When someone overloads a hand-pumped lift, a relief valve must send the pump's oil back to the reservoir. This part is the valve's moving member.

- Seat: the sharp edge of a 4 mm hole at the bottom of a 12.5 mm bore in steel.
- Opening pressure: 21.5 MPa.
- Spring: 12 mm outside and 7.4 mm inside diameter, 20.5 mm long when fitted, set to 270 N. A flat-ended adjusting screw presses its far end.
- The return passage enters the bore's side between 3 and 13 mm from the seat.
- Lift of about 1 mm, and never above 1.5 mm.
- It must close oil-tight again after each opening, in hydraulic oil with fine dirt.
- Yearly number: 2,000.

Tightness after many closings depends on a hard, true cone. I turn the spindle from C45 in one chucking, harden it to 52 HRC and grind the cone. The cone has an included angle of 90 degrees, centres itself on the 4 mm edge, and continues to a diameter of 7 mm.

A collar 12 mm in diameter, from 4 to 8 mm above the seat, carries the spring and guides the spindle in the bore with 0.25 mm clearance all round. Below it the 7 mm shank leaves a ring-shaped space, through which the oil reaches the return passage.

Beyond the collar the shank runs up inside the spring, 0.2 mm clear on each side, and keeps it straight. It ends 1.2 mm short of the adjusting screw, so the screw also stops the lift. At 1.2 mm the cone opens a gap of 0.85 mm.

CAD program (FreeCAD, mm):

```python
"""Relief spindle."""

import FreeCAD as App
import Part
from FreeCAD import Vector

RELIEF_SEAT = 4
RELIEF_TRAVEL = 1.2
RELIEF_SPRING = (12, 2.3, 20.5)
SPINDLE_D, SPINDLE_COLLAR, SPINDLE_NECK, SPINDLE_SEAT = 7, 12, 4, 8
SPINDLE_CONE = [(RELIEF_SEAT / 2 - 1, -1), (SPINDLE_D / 2, (SPINDLE_D - RELIEF_SEAT) / 2)]
SPINDLE_L = SPINDLE_SEAT + RELIEF_SPRING[2] - RELIEF_TRAVEL

(tip_r, tip_z), (spindle_r, cone_top) = SPINDLE_CONE
tip = Part.makeCone(tip_r, spindle_r, cone_top - tip_z, Vector(0, 0, tip_z))
spindle = Part.makeCylinder(spindle_r, SPINDLE_L - cone_top, Vector(0, 0, cone_top))
collar = Part.makeCylinder(
    SPINDLE_COLLAR / 2, SPINDLE_SEAT - SPINDLE_NECK, Vector(0, 0, SPINDLE_NECK)
)

result = spindle.fuse(collar).fuse(tip).removeSplitter()
Part.show(result)
```
